Two spur gears turn in the open on top of a welding positioner's cradle. We need the side wall of their guard. A flat lid, cut to the wall's outline, closes it above.

Take the large gear's axis and the cradle's upper face as datum, with x toward the small gear.

- Large gear: 200 mm across its tips, from 17 to 37 mm high.
- Small gear: at x = 120 mm, 48 mm across its tips, up to 38 mm high.
- Fixing: three small tabs reach from the wall's foot to M4 screws in the cradle, at x = 155.5, y = 34 and -34 mm, and at 111.5 mm radius, 165 degrees from x. The heads are 7 mm wide.
- Room: the cradle ends at y = 105 and -105 mm. The table turns above, 59 mm up.

The wall keeps out fingers, spatter and grinding dust, and carries no other load. 300 a year.

A wall with no load needs only to keep its shape, so I use a strip of 1.5 mm DC01, laser-cut, rolled and bent round the gears, and welded shut. It needs no tooling of its own.

The cradle's width decides the outline. Round the large gear the wall has an outside radius of 103.5 mm. That leaves 2 mm to the teeth inside and 1.5 mm to the cradle's edge. Straight sides lead from there to a flat end at x = 147.5 mm, which clears the small gear by 2 mm too.

The end is flat for two reasons. Two of the tabs weld squarely to it, and the strip's ends meet there in one plane, which makes an easy butt seam. Its corners have a 14 mm radius.

The strip is 40.5 mm high, so the lid lies 2.5 mm above the small gear. With the lid on, the guard stays well under the table. It is powder-coated after welding.

CAD program (build123d, mm):

```python
"""Guard band."""

from math import acos, atan2, cos, degrees, hypot, radians, sin
from build123d import *

CUT = Mode.SUBTRACT


def polar(r, angle, centre=(0, 0)):
    return centre[0] + r * cos(radians(angle)), centre[1] + r * sin(radians(angle))


GUARD_T = 1.5
GUARD_H = 42
GUARD_R = 103.5
GUARD_END = 147.5
GUARD_FLAT = 57
GUARD_CORNER = 14
GUARD_SEAM = 0.2
GUARD_CENTRE = (GUARD_END - GUARD_CORNER, GUARD_FLAT)
GUARD_TANGENT = degrees(atan2(GUARD_CENTRE[1], GUARD_CENTRE[0]) + acos((GUARD_R - GUARD_CORNER) / hypot(*GUARD_CENTRE)))


def guard_outline():
    with BuildSketch() as outline:
        with BuildLine():
            Line((GUARD_END, 0), (GUARD_END, GUARD_FLAT))
            CenterArc(GUARD_CENTRE, GUARD_CORNER, 0, GUARD_TANGENT)
            Line(polar(GUARD_CORNER, GUARD_TANGENT, GUARD_CENTRE), polar(GUARD_R, GUARD_TANGENT))
            CenterArc((0, 0), GUARD_R, GUARD_TANGENT, 180 - GUARD_TANGENT)
            mirror(about=Plane.XZ)
        make_face()
    return outline.sketch


with BuildPart() as band:
    with BuildSketch():
        add(guard_outline())
        offset(amount=-GUARD_T, mode=CUT)
        with Locations((GUARD_END, 0)):
            Rectangle(4 * GUARD_T, GUARD_SEAM, mode=CUT)
    extrude(amount=GUARD_H - GUARD_T)

result = band.part
```
